We need the swivelling head that carries a sliding crossbar on a cutting carriage. Origin: the stud's axis at the flat pad; x along the bar, z up.

- Stud: 12 mm journal; an M8 nut with a 16 mm washer clamps at z 27.5.
- Bar: 18 mm square, axis at y 18, z 15. A brass strip 1.5 mm thick lies on top, its end lips 94.6 mm apart inside. An M6 thumb screw at (36, 13) presses it down.
- Stop screws under the bar must meet the head at x ±46.5.
- Pinion: upright at y 35.9, 25.8 mm across its teeth, z 7 to 21, entered from below. Its 10 mm shaft rises to a handwheel at z 41.3.

At full reach the bar tips the head with 11.7 N m along x. Sparks and dust; 600 a year.

The head joins a round swivel, a long square guide and a pinion bearing. That is one casting in iron, sand cast, with the underside and the top of the pinion's neck milled.

The guide is 93 mm long, so its ends are the stops and also the feet that resist tipping: 11.7 N m over 46.5 mm is 250 N, which the M8 nut holds easily.

The channel is broached from an 18 mm drilled hole to 18.15 × 19.65 mm. That leaves 0.15 mm of play each way round bar and strip; the thumb screw takes up the upright part. About 2.9 mm of iron remains between channel and stud bore.

The pinion's pocket is 27 mm across, open below and cut into the channel's side so that the teeth reach the bar. Above it a neck reamed 10 mm gives the shaft 20 mm of bearing. The nut sits in a 17 mm spot face in the 70 mm dome.

The model, in FreeCAD:

```python
"""Turret."""

import math
import FreeCAD as App
import Part
from FreeCAD import Vector

Z = Vector(0, 0, 1)
LEAD = 0.4
STOCK = 1.5
BLEND = 2

STUD_D = 12
DOME_D, DOME_H, NUT_SEAT_Z = 70, 29, 27.5
GUIDE_HALF, GUIDE_Y, GUIDE_H = 46.5, (2.5, 33.5), 31
BAR = 18
BAR_Y = 18
BAR_Z = 15
BAR_PLAY = 0.15
GIB_T = 1.5
MODULE = 2
PITCH_LINE = BAR / 2 - 2
CROSS_TEETH, CROSS_SHIFT = 10, 0.45
CROSS_Y = BAR_Y + PITCH_LINE + MODULE * (CROSS_TEETH / 2 + CROSS_SHIFT)
CROSS_BOSS_D, CROSS_BOSS_H, NECK_D, NECK_H, POCKET_D, POCKET_H = 36, 27, 18, 41, 27, 21
THUMB_AT = (36, 13)
THUMB_BOSS_D = 12
THUMB_SEAT_Z = GUIDE_H + 1.5


def spin(points, at=(0, 0, 0)):
    """Revolves a closed half section (d, z) or (d, z, radius) about the vertical line through at."""
    edges = []
    for a, b in zip(points, points[1:] + points[:1]):
        start, end = Vector(a[0] / 2, 0, a[1]), Vector(b[0] / 2, 0, b[1])
        if len(b) > 2:
            chord = end - start
            sagitta = b[2] - math.sqrt(b[2] ** 2 - (chord.Length / 2) ** 2)
            outward = Vector(chord.z, 0, -chord.x).normalize()
            middle = (start + end) * 0.5 + outward * sagitta
            edges.append(Part.Arc(start, middle, end).toShape())
        else:
            edges.append(Part.LineSegment(start, end).toShape())
    face = Part.Face(Part.Wire(edges))
    return face.revolve(Vector(0, 0, 0), Z, 360).translated(Vector(*at))


def rounded(xs, ys, r, z):
    """A level rectangular wire with round corners."""
    (x0, x1), (y0, y1) = xs, ys
    return Part.Wire([
        Part.makeLine(Vector(x0 + r, y0, z), Vector(x1 - r, y0, z)),
        Part.makeCircle(r, Vector(x1 - r, y0 + r, z), Z, 270, 360),
        Part.makeLine(Vector(x1, y0 + r, z), Vector(x1, y1 - r, z)),
        Part.makeCircle(r, Vector(x1 - r, y1 - r, z), Z, 0, 90),
        Part.makeLine(Vector(x1 - r, y1, z), Vector(x0 + r, y1, z)),
        Part.makeCircle(r, Vector(x0 + r, y1 - r, z), Z, 90, 180),
        Part.makeLine(Vector(x0, y1 - r, z), Vector(x0, y0 + r, z)),
        Part.makeCircle(r, Vector(x0 + r, y0 + r, z), Z, 180, 270),
    ])


def inside_corners(part):
    """The edges along which two faces meet in a hollow."""
    corners = []
    for edge in part.Edges:
        middle = edge.valueAt((edge.FirstParameter + edge.LastParameter) / 2)
        n = [f.normalAt(*f.Surface.parameter(middle)) for f in part.ancestorsOfType(edge, Part.Face)]
        if len(n) == 2 and n[0].dot(n[1]) < 0.95:
            if part.isInside(middle + (n[0] - n[1]).normalize() * 0.2, 1e-6, False):
                corners.append(edge)
    return corners


def ream(d, at, depth):
    """A reamed hole going up from at, with a lead at its mouth."""
    return spin([(0, -1), (d + 2 * LEAD, -1), (d + 2 * LEAD, 0), (d, LEAD), (d, depth), (0, depth)], at)


CHANNEL = (BAR + BAR_PLAY, BAR + GIB_T + BAR_PLAY)
CHANNEL_Z = BAR_Z + GIB_T / 2


def turret_casting():
    inset = (GUIDE_H + STOCK) * math.tan(math.radians(1))
    guide = Part.makeLoft([
        rounded((-GUIDE_HALF, GUIDE_HALF), GUIDE_Y, 2, -STOCK),
        rounded((-GUIDE_HALF + inset, GUIDE_HALF - inset), (GUIDE_Y[0] + inset, GUIDE_Y[1] - inset), 2 - inset, GUIDE_H),
    ], True, True)
    guide = guide.makeFillet(1.2, [e for e in guide.Edges if e.BoundBox.ZMin > GUIDE_H - 0.01])

    dome = spin([(0, -STOCK), (DOME_D, -STOCK), (DOME_D - 0.4, 5), (22, DOME_H, 25), (0, DOME_H)])
    boss = spin([
        (0, -STOCK),
        (CROSS_BOSS_D + 1, -STOCK),
        (CROSS_BOSS_D, CROSS_BOSS_H - 7),
        (CROSS_BOSS_D - 14, CROSS_BOSS_H, 7.5),
        (NECK_D + 1, CROSS_BOSS_H + 2),
        (NECK_D, NECK_H + STOCK),
        (0, NECK_H + STOCK),
    ], (0, CROSS_Y, 0))
    height = THUMB_SEAT_Z + STOCK - (GUIDE_H - 1)
    thumb_boss = Part.makeCone(
        THUMB_BOSS_D / 2,
        THUMB_BOSS_D / 2 - height * math.tan(math.radians(5)),
        height,
        Vector(*THUMB_AT, GUIDE_H - 1),
    )

    casting = dome
    for shape in (guide, boss, thumb_boss):
        casting = casting.fuse(shape).removeSplitter().Solids[0]
    return casting.makeFillet(BLEND, inside_corners(casting))


turret = turret_casting().common(Part.makeBox(120, 120, NECK_H, Vector(-60, -60, 0)))

turret_holes = [
    Part.makeCylinder(POCKET_D / 2, POCKET_H, Vector(0, CROSS_Y, 0)),
    ream(10, (0, CROSS_Y, POCKET_H), NECK_H - POCKET_H + 3),
    ream(STUD_D, (0, 0, 0), DOME_H + 2),
    Part.makeCylinder(17 / 2, 6, Vector(0, 0, NUT_SEAT_Z)),
    Part.makeCylinder(THUMB_BOSS_D / 2 + 1, STOCK + 0.5, Vector(*THUMB_AT, THUMB_SEAT_Z)),
    # M6, opens into the bar's channel
    Part.makeCylinder(6 / 2, 12 + 1, Vector(*THUMB_AT, THUMB_SEAT_Z - 12)),
    Part.makeBox(120, CHANNEL[0], CHANNEL[1], Vector(-60, BAR_Y - CHANNEL[0] / 2, CHANNEL_Z - CHANNEL[1] / 2)),
]
for tool in turret_holes:
    turret = turret.cut(tool)

result = turret.removeSplitter()
Part.show(result)
```
